- Carries a leg's knee drive inside the end of a box beam. Needed: three a year.
- Datum: knee axis at the housing's outer face; x into the beam, z outward.
- Beam: raw tube, 94 mm high inside, from z −43 to 1, open at x −52. The outer wall has an 85 mm opening and a slot 10 mm wide from the end. The inner wall has a 42 mm opening and four M6 holes on 74 mm, from 0°.
- Gear ring: 85 mm across, to z −5; on a 76 mm circle eight M4, 15° to each side of x and y, and two 5 mm pins at 135° and 315°. A 62 mm cup turns inside it, from z −5.
- Input bearing 26 mm across, z −20 to −8, under a 44 mm retainer with two M3 at x ±17.5; 38 mm worm wheel at z −26.
- Worm along x at y −24, z −26; tip bearing 14 x 4 from x −15, neck bearing 15 x 4 from x 16; 26 mm gearmotor, face at x 22, pilot 15 mm, two M3 20 mm apart.
- End cap: M3 at y ±38, z −21.
- Peak torque: 200 N m.

A raw tube is too inexact to locate a gear. The block is therefore 92 mm high and 43 mm thick, which leaves 1 mm above, below and at the outer wall, and its edges at the inner wall are relieved to miss the tube's inside radii.

Position comes from the bored openings instead. The gear ring sits in both the outer opening and the housing's 85 mm seat, and a cap can centre the 42 mm bore in the inner wall. A key 9.9 mm wide fills the slot and sets the angle. Four M6 threads, 17 mm deep, clamp the block to the inner wall.

It is milled from 6061, so all gear and bearing seats belong to one piece. The M4 threads for the ring are 10 mm deep. A chamfer on the leading end helps it into the beam, and six blind 16 mm holes lighten it.

The part in build123d (millimetres):

```python
"""Right knee housing."""

from math import cos, hypot, radians, sin
from build123d import *

RETAINER_HOLES = [(-17.5, 0), (17.5, 0)]
INPUT_BEARING, INPUT_BEARING_Z, INPUT_SHOULDERS = (10, 26, 12), -20, (13, 23)  # double row 3000
MODULE = 1
WORM_TEETH = 36
WORM_PCD = 12
WORM_Y = (MODULE * WORM_TEETH + WORM_PCD) / 2
WORM_Z = -26
WORM_ROOM = 42
WORM_BEARINGS = {"Worm neck bearing": ((10, 15, 4), 2), "Worm tip bearing": ((8, 14, 4), 33)}  # 61700 and MR148
MOTOR_X, MOTOR_BORE, MOTOR_PILOT, MOTOR_HOLES = 22, 27, 15, [(0, -10), (0, 10)]
MOTOR_SCREW_X = -18
TIGHT, SNUG = 0.02, 0.01  # interference of the input bearing in its N7 bore, and of the worm's tip bearing in its own; shoulders take the thrust
INPUT_SEAT = INPUT_BEARING[1] - TIGHT
WORM_SEAT = WORM_BEARINGS["Worm tip bearing"][0][1] - SNUG
KNEE_WAVE_D = 85
KNEE_PCD = 76
CUP_D = 62
KNEE_SPLINE_Z = (-5, 5)
KNEE_PIN_Z = -10
KNEE_STACK = 43
KNEE_CAP_PCD = 74
KNEE_LIGHTENING = (16, 26, [(-39, -34), (-34, -15), (-18, -30), (17, -30), (33, -15), (38, -34)])
BEAM_H = 100
BEAM_W = 50
BEAM_WALL = 3
BEAM_OVER = 52
BLOCK_END, BLOCK_PLAY, KEY_L, KEY_W = 50, 1, 7, 10  # the knee housing clears the raw tube; bored openings locate it
BEAM_CAP_HOLES = [(0, -38), (0, 38)]


def circle_of(count, diameter, start=0):
    return [(diameter / 2 * cos(radians(a)), diameter / 2 * sin(radians(a))) for a in (start + 360 * k / count for k in range(count))]


KNEE_SCREWS, KNEE_PINS = circle_of(4, KNEE_PCD, -15) + circle_of(4, KNEE_PCD, 15), circle_of(2, KNEE_PCD, 135)
CUT = Mode.SUBTRACT
CENTRE = [(0, 0)]
ALONG_X = Plane.YZ


def boss(d, z0, z1, spots=CENTRE, on=Plane.XY, mode=Mode.ADD):
    with Locations(*[on.location * Pos(u, v, (z0 + z1) / 2) for u, v in spots]):
        Cylinder(d / 2, abs(z1 - z0), mode=mode)


def hole(d, z0, z1, spots=CENTRE, on=Plane.XY):
    boss(d, z0, z1, spots, on, CUT)


def block(x0, x1, y0, y1, z0, z1, r=0, on=Plane.XY, mode=Mode.ADD):
    with BuildSketch(on.offset(z0), mode=Mode.PRIVATE) as outline:
        with Locations(((x0 + x1) / 2, (y0 + y1) / 2)):
            RectangleRounded(abs(x1 - x0), abs(y1 - y0), r) if r else Rectangle(abs(x1 - x0), abs(y1 - y0))
    extrude(outline.sketch, z1 - z0, dir=on.z_dir, mode=mode)


def pocket(*sizes, **more):
    block(*sizes, **more, mode=CUT)


def chamfered(corners):
    """The points of an outline whose corners are (u, v) or (u, v, chamfer)."""
    points = []
    for before, (u, v, *size), after in zip([corners[-1], *corners], corners, [*corners[1:], corners[0]]):
        for other in (before, after) if size else ():
            step = size[0] / hypot(other[0] - u, other[1] - v)
            points.append((u + (other[0] - u) * step, v + (other[1] - v) * step))
        points += [] if size else [(u, v)]
    return points


def turn(*corners, mode=Mode.ADD):
    """Revolves a section about z; a corner is (diameter, z) or (diameter, z, chamfer)."""
    with BuildSketch(Plane.XZ, mode=Mode.PRIVATE) as half:
        Polygon(*chamfered([(d / 2, *rest) for d, *rest in corners]), align=None)
    revolve(half.sketch, Axis.Z, mode=mode)


def worm_case(stack, end, lightening, *gear_seat):
    """Cuts the seats of gear, input bearing, worm and motor, and the lightening holes."""
    y, shoulder, ((_, _, width), tip) = WORM_Y, INPUT_SHOULDERS[1], WORM_BEARINGS["Worm tip bearing"]
    turn((0, 0), *gear_seat, (INPUT_SEAT, -8, 0.5), (INPUT_SEAT, INPUT_BEARING_Z),
         (shoulder, INPUT_BEARING_Z), (shoulder, -21.5), (WORM_ROOM, -21.5), (WORM_ROOM, 0.5 - stack), (WORM_ROOM + 1, -stack), (0, -stack), mode=CUT)
    hole(3, -17, -8, RETAINER_HOLES)
    for d, floor in ((MOTOR_BORE, 0), (MOTOR_PILOT, tip), (WORM_SEAT, tip + width), (12, tip + width + 1)):
        hole(d, MOTOR_X - floor, end, [(y, WORM_Z)], ALONG_X)
    screws = [(y, WORM_Z + v) for _, v in MOTOR_HOLES]
    hole(3.4, MOTOR_SCREW_X, MOTOR_X, screws, ALONG_X)
    hole(6.5, -BEAM_OVER, MOTOR_SCREW_X, screws, ALONG_X)
    d, depth, spots = lightening
    hole(d, -stack, depth - stack, spots)


hand = -1

half = BEAM_H / 2 - BEAM_WALL - BLOCK_PLAY
with BuildPart() as housing:
    block(-BEAM_OVER, BLOCK_END, -half, half, -KNEE_STACK, 0)
    chamfer(housing.edges().filter_by(Axis.Z).group_by(Axis.X)[-1], 1)  # leads into the beam
    for side in (-1, 1):
        pocket(-BEAM_OVER, BLOCK_END, side * (half - 2), side * half, -KNEE_STACK, 2 - KNEE_STACK)  # clears the tube's inside corners
    block(-BEAM_OVER, KEY_L - BEAM_OVER, (0.1 - KEY_W) / 2, (KEY_W - 0.1) / 2, 0, BEAM_W - BEAM_WALL - KNEE_STACK, r=1)  # key in the beam's slot
    worm_case(KNEE_STACK, BLOCK_END, KNEE_LIGHTENING,
              (KNEE_WAVE_D + 1, 0), (KNEE_WAVE_D, -0.5), (KNEE_WAVE_D, KNEE_SPLINE_Z[0]), (CUP_D + 3, KNEE_SPLINE_Z[0]), (CUP_D + 3, -8))
    hole(4, KNEE_SPLINE_Z[0] - 10, KNEE_SPLINE_Z[0], KNEE_SCREWS)
    hole(6, -KNEE_STACK, 17 - KNEE_STACK, circle_of(4, KNEE_CAP_PCD))
    hole(3, -BEAM_OVER, 8 - BEAM_OVER, [(y, BEAM_W / 2 - BEAM_WALL - KNEE_STACK) for _, y in BEAM_CAP_HOLES], ALONG_X)
    if hand < 0:
        mirror(about=Plane.XZ, mode=Mode.REPLACE)
    hole(5, KNEE_PIN_Z, KNEE_SPLINE_Z[0], KNEE_PINS)

result = housing.part
```
